A wafer pod is located on our load port by three pins standing in V-grooves in its base. We need that pin, 900 a year at three per port.

Heights count from the dock plate's top face. To SEMI E57 the pin is 12 mm across and 13 mm high. The groove's walls slope at 45 degrees and meet 14.5 mm up; contact belongs 10.3 mm up, at 4.2 mm radius. The pins stand at (±115, 80) and (0, -120) from the wafer axis.

The plate is 15 mm thick. Each place has a reamed 8 mm bore, 6.5 mm deep, then a 4.5 mm hole, counterbored below for an M4 head.

The pod weighs 88 N at the wafer axis, and a clamp at (-18.5, 58) adds 129 N. One rear pin then carries (88 x 120 + 129 x 178) / 400 + 129 x 18.5 / 230 = 94 N. Pods come and go all day in a cleanroom, so wear debris matters.

The standard fixes the outline above the plate; what remains is how the pin wears and how it is held. It is turned, since every surface is round about one axis.

The material is 17-4PH stainless steel, electropolished. It is harder than 304, so the groove's repeated sliding wears it less, and it has no plating that could flake off near wafers.

The flank is a convex arc of about 15.5 mm radius that passes through the contact point. A groove that is slightly off angle therefore still meets a curve and not an edge. The crown ends 1.5 mm below the groove's apex, so the pod rests on the two flanks alone.

Below the 12 mm shoulder, a 7.98 mm spigot centres the pin in its 8 mm bore. It is 6 mm long in a 6.5 mm bore, so the shoulder seats first. An M4 thread, 9 mm deep from below, pulls it down and leaves the top unbroken.

The part in CadQuery (millimetres):

```python
"""Kinematic pin. SEMI E57: 12 across and 13 high; it bears at 45 degrees in a groove whose apex lies 14.5 up."""

import math

import cadquery as cq

PITCH = {2: 0.4, 3: 0.5, 4: 0.7, 5: 0.8, 6: 1, 8: 1.25, 10: 1.5}
SLIP = 0.02
LEAD_IN = 0.5
KINEMATIC_NOSE = [(6, 8), (4.2, 10.3), (1.6, 12.5), (0, 13)]  # SEMI E57, radius and height
KINEMATIC_SEAT, KINEMATIC_SPIGOT = 8, 6


def tapped(level, d, depth):
    """Blind thread, upwards from level; the core hole runs two pitches deeper."""
    start = cq.Workplane("XY", origin=(0, 0, level))
    thread = start.circle(d / 2).extrude(depth)
    core = start.circle(round(d - PITCH[d], 1) / 2).extrude(depth + 2 * PITCH[d])
    return thread.union(core)


fit, (shoulder, contact, crown, tip) = (KINEMATIC_SEAT - SLIP) / 2, KINEMATIC_NOSE

# The tip is a spherical cap, level where it meets the axis
drop = tip[1] - crown[1]
tip_radius = (crown[0] ** 2 + drop**2) / (2 * drop)
half_angle = math.asin(crown[0] / tip_radius) / 2
tip_middle = (tip_radius * math.sin(half_angle), tip[1] - tip_radius * (1 - math.cos(half_angle)))

result = (
    cq.Workplane("XZ")
    .moveTo(0, -KINEMATIC_SPIGOT)
    .lineTo(KINEMATIC_SEAT / 2 - LEAD_IN, -KINEMATIC_SPIGOT)
    .lineTo(fit, LEAD_IN - KINEMATIC_SPIGOT)
    .lineTo(fit, 0)
    .lineTo(shoulder[0], 0)
    .lineTo(*shoulder)
    .threePointArc(contact, crown)
    .threePointArc(tip_middle, tip)
    .close()
    .revolve(360, (0, 0, 0), (0, 1, 0))
    .cut(tapped(-KINEMATIC_SPIGOT, 4, 9))
)
```
